Please design the front wall of our sheet loader's column. Heights are from the floor, widths from the column's centreline. Two upright corner posts, 20 mm thick, carry the lift rails; their inner edges are 105 mm out, and 103 mm above height 2320. The wall joins their back faces, from the base plate at 20 to the column's top at 2696.

Two lift chains run down in front, 50 mm out each side. They turn over sprockets whose axis is at 2535, 35 mm behind the posts' back. Chain and hub together reach from 32 to 82 mm out. A tensioner 164 mm wide passes through around height 505 and is screwed on beside that, adjustable in height. Its four M8 screws sit 94 mm out, at 400 and 476, and thread into 12 mm bars that are welded behind the wall. An M18 switch watches each chain at 2420. A stop block 50 mm wide sits on the front from 2645 to 2690 and can be hit upward with about 20 kN, 35 mm in front of the wall. Behind it a 60 x 60 x 4 mm tube runs across from 2630 to 2690, welded to the wall and at both ends to the column's side plates, which are 356 mm apart. Dry workshop, 60 a year.

The wall has to tie the two posts together and still let chains and tensioner through. One laser-cut sheet of 5 mm S235, 230 x 2676 mm, does both. It laps at least 10 mm behind each post, which leaves an edge to weld along the full height.

At the top, two windows of 62 x 170 mm leave 6 mm beside chain and hub. I keep them separate, so that a 52 mm strip stays between them under the stop block. If that strip took the whole 20 kN, it would see 20,000 / (52 x 5) = 77 MPa in plain pull. It can't take the hit alone, though: the lever of 37.5 mm to the sheet's middle would bend it with 20,000 x 37.5 / (52 x 5² / 6) = 3,460 MPa. The cross tube has to carry the stop. It bends with 20,000 x 356 / 4 / 14,500 = 123 MPa and twists with about 28 MPa, which S235 stands. So the stop must not be used before the tube is welded in.

Below, a window of 170 x 200 mm gives the tensioner 3 mm on each side. Four 9 mm holes beside it take the tensioner's screws; the adjustment is left to slots in the tensioner itself. Two 18.4 mm holes hold the chain switches. All windows have 8 mm corners, and the laser cuts everything in one go.

CAD program (FreeCAD, mm):

```python
"""Front wall. It laps behind the corner posts and ties them together."""

import FreeCAD as App
import Part
from FreeCAD import Vector

SIDES = (-1, 1)
CLEAR = {4: 4.5, 5: 5.5, 6: 6.6, 8: 9, 10: 11, 12: 13.5, 16: 17.5, 20: 21}
BASE_T = 20
COL_TOP = 2696
WALL = 5
FRONT_HALF = 115
SWITCH_D = 18
CHAIN_SWITCH_Z = 2420
CHAIN_Y = 50
FRONT_IDLER = (360, 2535)
FOOT_IDLER = (360, 505)
CHEEK_Y = 72
CHEEK_T = 8
TENSIONER_Y = 94
TENSIONER_SCREW_Z = (FOOT_IDLER[1] - 105, FOOT_IDLER[1] - 29)
TENSIONER_SCREWS = [(s * TENSIONER_Y, z) for s in SIDES for z in TENSIONER_SCREW_Z]


def circles(d, centres):
    """Cutters for round holes through the wall."""
    return [Part.makeCylinder(d / 2, WALL + 2, Vector(-1, y, z), Vector(1, 0, 0)) for y, z in centres]


def window(width, height, centres, corner=8):
    """Cutters for rounded windows through the wall."""
    cutters = []
    for y, z in centres:
        box = Part.makeBox(WALL + 2, width, height, Vector(-1, y - width / 2, z - height / 2))
        cutters.append(box.makeFillet(corner, [e for e in box.Edges if e.BoundBox.XLength > 1]))
    return cutters


wall = Part.makeBox(WALL, 2 * FRONT_HALF, COL_TOP - BASE_T, Vector(0, -FRONT_HALF, BASE_T))
cutters = window(62, 170, [(s * (CHAIN_Y + 7), FRONT_IDLER[1] + 5) for s in SIDES])  # 6 mm clear of chain and hub on each side
cutters += window(2 * (CHEEK_Y + CHEEK_T + 5), 200, [(0, FOOT_IDLER[1])])  # with room for the cheeks' welds
cutters += circles(CLEAR[8], TENSIONER_SCREWS)
cutters += circles(SWITCH_D + 0.4, [(s * CHAIN_Y, CHAIN_SWITCH_Z) for s in SIDES])

result = wall.cut(cutters)
Part.show(result)
```
